This leg carries one corner of a 75 kg drone, down to a rubber foot and on to the tube that joins it to the next leg. It lies in one plane, which leans 13 degrees from upright, toward the aircraft's centre line as it rises. Measure x lengthwise from the aircraft's middle and y up the plane from the foot's axis.

- Top: a socket with a 28.2 mm bore. Its floor is at (296, 535), and its axis leans 15.3 degrees from y, toward the middle as it rises. An M5 bolt crosses it at (302, 516).
- Foot: a rubber sleeve 106 mm long, centred on (327, 0), needs a straight seat along x.
- Inner end: at (192, 59.5), sloping down to the foot at 48 degrees, over a 24.8 mm plug with an M5 cross bolt at (205, 45).
- Shin: a cross bolt in an 8 mm sleeve at (440, 208), on a straight run 26.7 degrees from y.

Standing load is 184 N a foot. The drone also lands at 1 m/s. Wet outdoor use; 600 a year.

The socket and plug call for a 28 mm tube with a bore of about 25 mm, so I take 28 x 1.5 mm in 6061-T6, anodised against the wet. One bent tube needs no welds, which would soften the alloy at the bends.

All four bends use one radius, 56 mm or twice the diameter, so one bending die does the whole leg. At this radius the outside of a bend stretches by 14/56, or 25%, and T6 would crack, as it breaks at about 12%. So the tube is bent as T4, which bears about 22%, over a mandrel and pushed into the bend to lessen the stretch. It is aged to T6 before it is anodised. Check the first bends for cracks. The foot's run measures 184 mm between corners. The bends take 25 and 45 mm of it and leave 114 mm straight for the 106 mm sleeve.

The foot's load acts 137 mm from the knee. 184 N x 137 mm is 25 N m, and over the tube's 785 mm3 that gives 32 MPa. About eight times that reaches yield, which is the reserve for landing; a drop test must confirm it.

The cross holes run square to the leg's plane, so they lie on the neutral axis of this bending. But the plane's lean also bends the leg sideways, and for that the holes lie in the most stressed fibres. The load's sideways share is 184 N x sin 13°, or 41 N. At the top bolt, 516 mm up, it gives 21 N m. Over the 598 mm3 that the hole leaves, that is 36 MPa at most, since the socket takes a part, so the reserve is a little under eight. The hole's edge sees more, so look there for cracks after the drop test. The cross holes are 5.3 mm at both ends and 8.2 mm at the shin, where the sleeve passes.

The model, in FreeCAD:

```python
"""Leg."""

import math
import FreeCAD as App
import Part
from FreeCAD import Vector

UP = Vector(0, 0, 1)
PLATE_T = 1.9
ARM_Z = 605
BEAM_H = 70
FRAME_LOW = ARM_Z - BEAM_H / 2
PLATE_LOW = FRAME_LOW - PLATE_T
LEG_PLATE_T = 4.76
SKID_LEAN = 13
SKID_D = 28
SKID_WALL = 1.5
SKID_R = 56
SHOE_D = 48
HUMP, TOE, HEEL = Vector(138, 119, 0), Vector(246, 0, 0), Vector(430, 0, 0)
KNEE, THIGH = Vector(464, 160, 0), Vector(322, 442, 0)
SOCKET_TILT = 20
SOCKET_CROWN = 19
SOCKET_BOLT = 39
SPLICE_BOLT = 20
LEG_BOLT = 54  # above the knee
CRUSH_HOLE = 8.2


def sin(angle):
    return math.sin(math.radians(angle))


def cos(angle):
    return math.cos(math.radians(angle))


def polar(radius, angle):
    return Vector(radius * cos(angle), radius * sin(angle), 0)


def bent_tube(points, outside, bore, radius):
    edges = []
    last = points[0]
    for before, corner, after in zip(points, points[1:], points[2:]):
        into, out = (corner - before).normalize(), (after - corner).normalize()
        half = into.getAngle(out) / 2
        setback = radius * math.tan(half)
        start, end = corner - into * setback, corner + out * setback
        middle = corner + (out - into).normalize() * (radius / math.cos(half) - radius)
        edges.append(Part.LineSegment(last, start).toShape())
        edges.append(Part.Arc(start, middle, end).toShape())
        last = end
    edges.append(Part.LineSegment(last, points[-1]).toShape())
    path = Part.Wire(edges)

    def rod(d):
        profile = Part.Wire(Part.makeCircle(d / 2, points[0], points[1] - points[0]))
        return path.makePipeShell([profile], True, False)

    return rod(outside).cut(rod(bore))


def across(at, along, d, span):
    """A hole right through a tube or bar of width `span`, centred on `at`."""
    length = span + 2
    return Part.makeCylinder(d / 2, length, at - along * (length / 2), along)


HIP_WAY = polar(1, 90 + math.degrees(math.acos(cos(SOCKET_TILT) / cos(SKID_LEAN))))
HIP = THIGH + HIP_WAY * (((PLATE_LOW - LEG_PLATE_T - SHOE_D / 2) / cos(SKID_LEAN) - THIGH.y) / HIP_WAY.y)
SEAM = (HUMP + TOE) * 0.5
SEAM_WAY = (HUMP - TOE).normalize()
SHIN_WAY = (THIGH - KNEE).normalize()
SHIN_HOLE = KNEE + SHIN_WAY * LEG_BOLT
HIP_HOLE = HIP - HIP_WAY * SOCKET_BOLT
SEAM_HOLE = SEAM - SEAM_WAY * SPLICE_BOLT
LEG_LINE = [SEAM, TOE, HEEL, KNEE, THIGH, HIP - HIP_WAY * SOCKET_CROWN]
LEG_BORES = [across(at, UP, d, SKID_D) for at, d in ((SEAM_HOLE, 5.3), (SHIN_HOLE, CRUSH_HOLE), (HIP_HOLE, 5.3))]

result = bent_tube(LEG_LINE, SKID_D, SKID_D - 2 * SKID_WALL, SKID_R)
for bore in LEG_BORES:
    result = result.cut(bore)

Part.show(result)
```
